Between the copper and the earthed iron of a stepper motor's stator there must be insulation in every slot. There are six slots a motor, so 120,000 pieces a year.

Datum: motor axis and the stack's front face; the slot's centre line is x.

- Slot: 57 mm long, straight through. The backs of its lips lie at x = 18.4, where it is 10.9 mm wide; it widens to 15.6 mm at x = 22.5, and its roof peaks at x = 24. Corners are R0.5, but R0.3 where the backs of the lips turn into the mouth. The mouth between the lips is 2.2 mm wide and opens to the bore at x = 16.35, where the rotor turns.
- At both ends a moulded cap with a plate 1.9 mm thick continues the slot's outline, and its walls cover the edge.
- Wire of 0.236 mm is wound tight on the piece, with a needle working through the mouth.

The winding runs from a 325 V bus and may reach 155 °C. Every thickness you add takes room from copper.

Copper needs the room, so the liner is thin film: PPSU, 0.2 mm thick, which softens only above 200 °C. It is cut flat on a steel-rule die and folded hot to the slot's outline, with inside corners of R0.35 that follow the iron's R0.5.

The edges are where the winding could reach iron, so the film runs past them. It is 60.4 mm long and stands 1.7 mm out of the stack at each end. That stays inside the cap's 1.9 mm plate, where the walls above trap it.

At the mouth the film folds over both lips and runs 1.2 mm towards the bore, ending at x = 17.2. It therefore covers the lips' corners where the needle passes, stays 0.85 mm short of the bore, and leaves 1.8 mm of the mouth open.

CAD program (build123d, mm):

```python
"""Slot liner. z = 0 lies on the stack's front face."""

import math
from build123d import *

STACK_L = 57
POLES = 6
POLE_W = 9
SHOE_BACK = 18.4
SLOT_BOTTOM, SLOT_ROOF_ANGLE = 23.6, 11
SLOT_MOUTH = 2.2
LIP_R = 0.3
ROTOR_D = 32.5
AIR_GAP = 0.1
BORE = ROTOR_D + 2 * AIR_GAP
LINER_T, LINER_R = 0.2, 0.35
LINER_OUT, LINER_FLAP = 1.7, 1.2  # it stands out of the stack at both ends, and is folded over both lips of the mouth


def polar(radius, angle):
    return radius * math.cos(math.radians(angle)), radius * math.sin(math.radians(angle))


def meet(first, second):
    """The corner of two lines, each given by the angle of its normal and its distance from the axis."""
    (a, b), (c, d) = polar(1, first[0]), polar(1, second[0])
    return (first[1] * d - second[1] * b) / (a * d - b * c), (a * second[1] - c * first[1]) / (a * d - b * c)


HALF_POLE = 180 / POLES


def slot_corners(inset):
    """The wall of the slot that lies along x, from one lip round to the other, this far inside the iron."""
    shoe, side, roof = (0, SHOE_BACK + inset), (HALF_POLE - 90, POLE_W / 2 + inset), (SLOT_ROOF_ANGLE, SLOT_BOTTOM - inset)
    upper = [(SHOE_BACK + inset, SLOT_MOUTH / 2 - inset), meet(shoe, side), meet(side, roof)]
    return upper + [meet(roof, (90, 0))] + [(x, -y) for x, y in reversed(upper)]


def slot_outline(inset, radius):
    """A slot with its mouth, open to the bore."""
    corners, mouth = slot_corners(inset), SLOT_MOUTH / 2 - inset
    with BuildSketch() as slot:
        Polygon((BORE / 2 - 1, -mouth), *reversed(corners), (BORE / 2 - 1, mouth), align=None)
        for corner, r in zip(corners, [LIP_R + inset, *[radius] * (len(corners) - 2), LIP_R + inset]):
            fillet(slot.vertices().sort_by_distance((*corner, 0))[0], r)
    return slot.sketch


with BuildPart() as liner:
    with BuildSketch(Plane.XY.offset(-LINER_OUT)):
        add(slot_outline(0, LINER_R + LINER_T))
        add(slot_outline(LINER_T, LINER_R), mode=Mode.SUBTRACT)
        split(bisect_by=Plane.YZ.offset(SHOE_BACK - LINER_FLAP), keep=Keep.TOP)
    extrude(amount=STACK_L + 2 * LINER_OUT)

result = liner.part
```
